When a robot hand closes round a tool handle, the first link of each finger presses on it. The link's bare metal would slip and mark the tool, so it needs a grip surface.

- Seat: a flat, anodised aluminium face, 26.8 mm long, 19.5 mm wide at the knuckle's end and 18.2 at the other, where a sloped strip begins.
- The seat lies on two pieces. Seen from the front with the knuckle's end down, a seam runs lengthwise 7.6 mm right of the centre line. Left of it is the link's housing, right of it the edge of a side plate, which must come off for service.
- Press: up to 40 N at the middle (1.21 Nm at the knuckle, 30 mm away).
- The handles may be oily.
- It must not peel at its edges when a handle slides along it.
- The rooms are dry, at 10 to 35 °C.
- 100 pieces a year.

Oily handles rule out natural rubber, so the pad is nitrile rubber, NBR. It is compression moulded: the back is flat and the front a single low arch with bevelled ends, so a plain two-part tool does it, which suits 100 a year.

The pad is 0.6 mm thick along all its edges and 1.4 along its middle. The arch puts the grip in the middle, and the thin sides give a sliding handle little to catch. Square ends would stand 1.4 mm high in the middle, where a handle that slides along the finger could catch and peel them, so both are bevelled down to 0.6 mm over their last 2 mm. The whole flat back is bonded to the link's housing, and to nothing else. If the pad's right edge lay as far out as its left, it would also cover the side plate's edge, by 2.1 mm at the knuckle's end and 1.2 at the other. Bonded there, it would lock the plate; left loose there, it would peel. So the right edge is a straight line 7.5 mm from the centre line, 0.1 short of the seam. Tape over the side plate's edge keeps the glue out of the seam until it has set. The arch spans the narrower pad, so that it runs down to 0.6 mm at this edge too; its top lies 1.1 mm left of the centre line at the knuckle's end and 0.65 at the other.

The left edge follows the link's taper, and so stays inside the metal's edge. The pad is 17.2 mm wide at the knuckle's end and 16.3 at the other. It is 26.2 mm long at its left edge and 25.9 at its right. The far end is hollowed by a 30 mm radius, which leaves 24.9 mm at the centre line. Right of the pad a strip of metal stays bare, 2.3 mm wide at the knuckle's end and 1.6 at the other; it lies 0.6 mm lower than the pad's edge and 1.4 lower than its middle, so a straight handle laid flat across the finger rests on the rubber.

The model, in build123d:

```python
"""Link pad."""

import functools
from build123d import *

CUT = Mode.SUBTRACT
LINK_TOE = 17.2
PAD_TOP, PAD_EDGE, PAD_CROWN = 43.5, 0.6, 0.8
PAD_RIGHT, PAD_BEVEL = 7.5, 2  # the side plate, which must come off, begins at 7.6


def facing(y):
    """The sketch plane (x, z) at y; it extrudes toward -y."""
    return Plane.XZ.offset(-y)


def disc(u, v, r, mode=Mode.ADD):
    with Locations((u, v)):
        Circle(r, mode=mode)


def crowned(z, half, front, back, crowns, r):
    """A link's section at z: flat sides, front and back arched by `crowns`, and the arches' corners rounded."""
    with BuildSketch(Plane.XY.offset(z)) as section:
        with BuildLine():
            for y, crown in ((front, -crowns[0]), (back, crowns[1])):
                ThreePointArc((-half, y), (0, y + crown), (half, y)) if crown else Line((-half, y), (half, y))
            Line((-half, front), (-half, back))
            Line((half, front), (half, back))
        make_face()
        if r:
            fillet([v for v in section.vertices() if crowns[v.Y > (front + back) / 2]], r)
    return section.sketch


@functools.cache
def make_link_pad():
    """Its arch runs down to the thin edge on all sides; only the left side follows the link's taper."""
    end, sections = PAD_TOP - 1.5, []  # the far bevel ends just before the hollow
    for z, crown in ((LINK_TOE, 0), (LINK_TOE + PAD_BEVEL, PAD_CROWN), (end - PAD_BEVEL, PAD_CROWN), (end, 0), (PAD_TOP, 0)):
        left = 9.7 - 0.9 * (z - LINK_TOE) / (PAD_TOP - LINK_TOE)
        half = (left + PAD_RIGHT) / 2
        sections.append(Pos(PAD_RIGHT - half, 0, 0) * crowned(z, half, -PAD_EDGE, 0, (crown, 0), 0))
    with BuildPart() as pad:
        loft(sections, ruled=True)
        with BuildSketch(facing(1)):
            disc(0, PAD_TOP + 28.6, 30)
        extrude(amount=5, mode=CUT)
    return pad.part


result = make_link_pad()
```
